A hot water urn has an outer wall that keeps hands off its hot tank. Design that wall. Heights are from the table, radii from the urn's axis, and angles run anticlockwise from the right-hand side, seen from above.

Requirements:
- The tank is 95.6 in outside radius. Its shoulder, flat from radius 98 to 105, comes down on this part at 331 and brings up to 100 N.
- Below, it fits over a skirt of 104.6 outside radius, straight up to 102.8. The skirt's top is a gutter with its floor at 106 and its inner edge at 110.
- Handles are shaped to an outside radius of 105.
- Let through bosses of 10 at 0° and 180°, heights 312 and 324, and at 270°, height 294; and a 20 tap shoulder at 270°, height 135, hidden by a 24 flange.
- Drain the gutter at the back.
- It is seen from all sides and wiped daily.
- Yearly need: 20,000.

The load hardly matters: 100 N on a ring of 0.4 mm sheet, 263 mm² in section, is 0.4 MPa. Looks, cleaning and cost decide, so this is a plain cylinder of polished 304, 0.4 mm thick. It is pierced flat from coil, rolled and seam welded at the back, with no deep drawing tools.

It runs from 97 to 331 mm. The lower end laps the skirt's straight part by almost 6 mm, enough for a tight weld, and the top edge meets the flat of the tank's shoulder. The air gap to the tank is 9 mm.

Boss holes are 11 mm and the tap's is 21 mm, so neither boss nor shoulder presses on the thin sheet. That leaves only 1 mm between the two holes at each side, which the handles cover.

Two 4 mm holes at 115° and 145° start where the gutter's rounded edge meets the wall, so water runs out there before it can reach the inner edge.

CAD program (FreeCAD, mm):

```python
"""Shell; z = 0 is its lower edge, 97 above the table."""

import math

import FreeCAD as App
import Part
from FreeCAD import Vector

SHOULDER_Z = 331
SHELL_R, SHELL_T, SEAM_Z = 105, 0.4, 97
SKIRT_R = SHELL_R - SHELL_T
WEEP_D = 4
WEEP_Z = 104.8
WEEP_ANGLES = (115, 145)
SPIGOT_HOLE = 11
HANDLE_SCREW_ZS = (312, 324)
TAP_Z = 135
SHOULDER_HOLE = 21
HOLDER_Z = 288
HOLDER_H = 12
TANK_SCREWS = [(angle, z) for angle in (0, 180) for z in HANDLE_SCREW_ZS] + [(270, HOLDER_Z + HOLDER_H / 2)]


def on_wall(angle, z, radius):
    """A place on a round wall: its z points outward and its x upward."""
    c, s = math.cos(math.radians(angle)), math.sin(math.radians(angle))
    rotation = App.Rotation(Vector(0, 0, 1), Vector(s, -c, 0), Vector(c, s, 0), "ZXY")
    return App.Placement(Vector(radius * c, radius * s, z), rotation)


def wall_drill(angle, z, diameter):
    drill = Part.makeCylinder(diameter / 2, 5, Vector(0, 0, -2.5))
    drill.Placement = on_wall(angle, z - SEAM_Z, SHELL_R)
    return drill


height = SHOULDER_Z - SEAM_Z
shell = Part.makeCylinder(SHELL_R, height).cut(Part.makeCylinder(SKIRT_R, height))  # welded seam at the back
shell = shell.cut(wall_drill(270, TAP_Z, SHOULDER_HOLE))
for angle, z in TANK_SCREWS:
    shell = shell.cut(wall_drill(angle, z, SPIGOT_HOLE))
for angle in WEEP_ANGLES:
    shell = shell.cut(wall_drill(angle, WEEP_Z, WEEP_D))

result = shell
Part.show(result)
```
